- Closes the bottom of a forklift's hydraulic oil tank and holds the tank down on the chassis.
- Tank wall: square steel tube, 200 mm outside with 5 mm walls, standing upright. It must be oil-tight.
- Datum: the tube's centre.
- Chassis: a flat steel plate with four M8 threads, 118 mm before and behind the datum and 70 mm to each side. The screws are turned from above, beside the full-height tank.
- Room on the chassis: 145 mm to the rear, 175 mm forward, 139 mm to the near side and 145 mm to the far side.
- Load: about 30 kg with 12 litres of oil, on a truck that brakes and gets knocked.
- 200 a year.

One flat plate can be both the tank's bottom and its mounting flange, which saves separate feet. It is laser-cut from 6 mm S235 and welded all round to the tube.

Across the truck it is 212 mm wide, 6 mm more than the tube on each side, so that the fillet weld has a ledge to lie on. Fore and aft it is 266 mm long and reaches 33 mm beyond the tube, for the screws. It stays inside the room on every side, by 12 mm at the tightest, toward the rear.

The four 9 mm holes lie 18 mm outside the tube's wall. An M8 head is 13 mm across, so 11.5 mm remain between head and wall for the weld and for a key held upright. The corners have a 10 mm radius.

With 30 kg on four M8 screws, strength doesn't set the thickness; 6 mm matches the tube's 5 mm wall for welding.

CAD program (build123d, mm):

```python
"""Tank floor."""

from functools import cache
from build123d import *

TANK = 200
TANK_PLATE_T = 6
TANK_SCREW = (118, 70)
CLEAR = {3: 3.4, 4: 4.5, 5: 5.5, 6: 6.6, 8: 9, 10: 11, 12: 13.5, 16: 17.5}
SIDES = (-1, 1)
CUT = Mode.SUBTRACT


def grid(x, y, about=(0, 0)):
    return [(about[0] + a * x, about[1] + b * y) for a in SIDES for b in SIDES]


def holes(d, spots):
    """Round holes in the sketch that is open."""
    with Locations(*spots):
        Circle(d / 2, mode=CUT)


@cache
def make_tank_floor():
    with BuildPart() as floor:
        with BuildSketch():
            RectangleRounded(2 * TANK_SCREW[0] + 30, TANK + 12, 10)
            holes(CLEAR[8], grid(*TANK_SCREW))
        extrude(amount=TANK_PLATE_T)
    return floor.part


result = make_tank_floor()
```
